This member closes the top of a portable frame, 254 mm wide. It lies across the ends of two side members, each 38.1 mm square, with centres 215.9 mm apart and a tapped M8 hole on the axis. The joining screws are M8 x 45, go in from above and need at least 16 mm of thread in the side members. Their heads must not stand out.

Two stop blocks hang on its lower side, centred 63 mm left and right of the middle, each on two M6 screws 29 mm apart. They carry the unit's weight, 133 N. On the front, a linear actuator's base is held by M6 screws 22.5 and 77.5 mm right of the middle, and must be free to move sideways at set-up. It pushes the member upward with 220 N, along a line 55 mm in front of the member's axis. Make 60 a year, for indoor use.

The actuator's base has to slide and the stop blocks need four more threads, so the member is T-slot profile, 38.1 mm square to match the side members, in 6063-T6. It is sawn to the frame's 254 mm.

Each corner screw passes through the profile from above. A 14 mm counterbore, 12.45 mm deep, takes away the slot's lips and gives the 13 mm head a flat seat at the slot's floor. That leaves 25.65 mm under the head, so 19.35 mm of the 45 mm screw reaches the side member. The 8 mm head ends 4.45 mm below the surface. The holes are 9 mm, 19.05 mm from each end.

Strength is no issue. The actuator's 220 N, 50 mm off the middle of a 215.9 mm span, gives about 9 N m of bending, or 2 MPa. Because it acts 55 mm in front of the axis, it also twists the profile with 12 N m. Even if the 13.2 mm square core took all of that alone, the shear stress would be about 27 MPa, and 6063-T6 yields in shear at nearly 100 MPa. The open ends are deburred, because hands reach them.

The part in FreeCAD (millimetres):

```python
"""Cross rail. It runs along +y from the middle of its left end; in the frame -x is up and +z is the front."""

import FreeCAD as App
import Part
from FreeCAD import Vector

LEFT = Vector(-1, 0, 0)
FAR = Vector(0, 1, 0)
BOTH = (-1, 1)
TAP_DRILL = {3: 2.5, 4: 3.3, 5: 4.2, 6: 5.0, 8: 6.8}
CLEAR = {3: 3.4, 4: 4.5, 5: 5.5, 6: 6.6, 8: 9.0}
RAIL, RAIL_R = 38.1, 3
SLOT_W, SLOT_LIP, SLOT_ROOM, SLOT_SHOULDER, RAIL_CORE = 8.2, 3.2, 18, 11, 6.6
RAIL_VOID, RAIL_VOID_AT = 5.8, 14
FRAME_W = 254
SIDE_X = FRAME_W / 2
RAIL_X = (FRAME_W - RAIL) / 2
CORNER_BORE, CORNER_HOLES = 14, [Vector(-RAIL / 2, SIDE_X + s * RAIL_X, 0) for s in BOTH]


def rounded_bar(size, radius, x=0, z=0):
    """A square bar along the rail, with its long edges rounded."""
    bar = Part.makeBox(size, FRAME_W, size, Vector(x - size / 2, 0, z - size / 2))
    return bar.makeFillet(radius, [e for e in bar.Edges if abs(e.Length - FRAME_W) < 1e-6])


def rail_slot():
    lip, floor = RAIL / 2 - SLOT_LIP, SLOT_ROOM / 2 - SLOT_SHOULDER + RAIL_CORE
    side = [(floor, RAIL_CORE), (SLOT_ROOM / 2, SLOT_SHOULDER), (SLOT_ROOM / 2, lip), (SLOT_W / 2, lip), (SLOT_W / 2, RAIL / 2)]
    outline = side + [(-x, z) for x, z in reversed(side)]
    points = [Vector(x, 0, z) for x, z in outline + outline[:1]]
    return Part.Face(Part.makePolygon(points)).extrude(FAR * FRAME_W)


slot = rail_slot()
cuts = [slot.rotated(Vector(0, 0, 0), FAR, 90 * i) for i in range(4)]
cuts += [rounded_bar(RAIL_VOID, 1, i * RAIL_VOID_AT, j * RAIL_VOID_AT) for i in BOTH for j in BOTH]
cuts.append(Part.makeCylinder(TAP_DRILL[8] / 2, FRAME_W, Vector(0, 0, 0), FAR))
rail = rounded_bar(RAIL, RAIL_R).cut(cuts)

for point in CORNER_HOLES:
    rail = rail.cut(Part.makeCylinder(CORNER_BORE / 2, RAIL / 2 - RAIL_CORE, point, LEFT * -1))
    rail = rail.cut(Part.makeCylinder(CLEAR[8] / 2, 2 * RAIL, point, LEFT * -1))

result = rail.removeSplitter()
Part.show(result)
```
